This part shuts the blind end of a 32 mm air cylinder for good. It goes in from behind and rests against a shoulder where the 32 mm bore opens into a 34 mm seat. Taking that shoulder as zero, the body's rear face lies 5.5 mm behind it. The last 1.5 mm must stay free, because the body's rim is then closed over the part's outer edge, down to 32.2 mm across.

An O-ring 31.5 × 1.5 seals it in the seat. A soft stop on the piston, 14 to 21 mm across, strikes its inner face with up to 3 kN, and the proof pressure is 15 bar. Surroundings are at -20 to 70 °C. We build 20,000 cylinders a year, one of these in each, and price matters.

A plain disc does this job. I turn it from 6061-T6 bar, face the other side in a second set-up and anodise it.

It is 33.94 mm across, for a close slide in the 34 mm seat. The thickness comes from the O-ring: a 0.8 mm land inside, a 2 mm groove and a 1.1 mm land outside, together 3.9 mm. The outer land is the thicker one because the closed rim bears on it. The groove's root is 31.6 mm across, so the 1.5 mm cord sits in a 1.2 mm gap and is squeezed by 20%.

Proof pressure bends the disc to about 1.24 × 1.5 × 17² / 3.9² = 35 MPa. I estimate 100 MPa at the 3 kN blow, still well below yield. The inner edge has a 0.3 mm chamfer to find the seat. The outer edge is broken by only 0.2 mm, to keep bearing area under the rim.

The part in build123d (millimetres):

```python
"""Rear cover. Inner face at z = 0"""

from build123d import *

SEAT_D = 34
COVER_D = SEAT_D - 0.06
LEAD = 0.3  # edges that go first into a bore
BREAK = 0.2  # edges of turned pieces
ORING_CORD = 1.5
ORING_ROOT, ORING_SLOT = 31.6, 2  # 20% squeeze
REAR_LAND = 1.1
INNER_LAND = 0.8
REAR_FLANGE = REAR_LAND + ORING_SLOT + INNER_LAND
FROM_BASE = (Align.CENTER, Align.CENTER, Align.MIN)
FROM_CORNER = (Align.MIN, Align.MIN)


def rims(part, diameter, z):
    """The circular edges of that diameter at that height."""
    return part.edges().filter_by(GeomType.CIRCLE).filter_by(lambda e: abs(2 * e.radius - diameter) < 1e-3 and abs(e.arc_center.Z - z) < 1e-3)


with BuildPart() as cover:
    Cylinder(COVER_D / 2, REAR_FLANGE, align=FROM_BASE)
    with BuildSketch(Plane.XZ):
        with Locations((ORING_ROOT / 2, INNER_LAND)):  # O-ring groove
            Rectangle(ORING_CORD, ORING_SLOT, align=FROM_CORNER)
    revolve(axis=Axis.Z, mode=Mode.SUBTRACT)
    chamfer(rims(cover, COVER_D, 0), LEAD)
    chamfer(rims(cover, COVER_D, REAR_FLANGE), BREAK)

result = cover.part
```
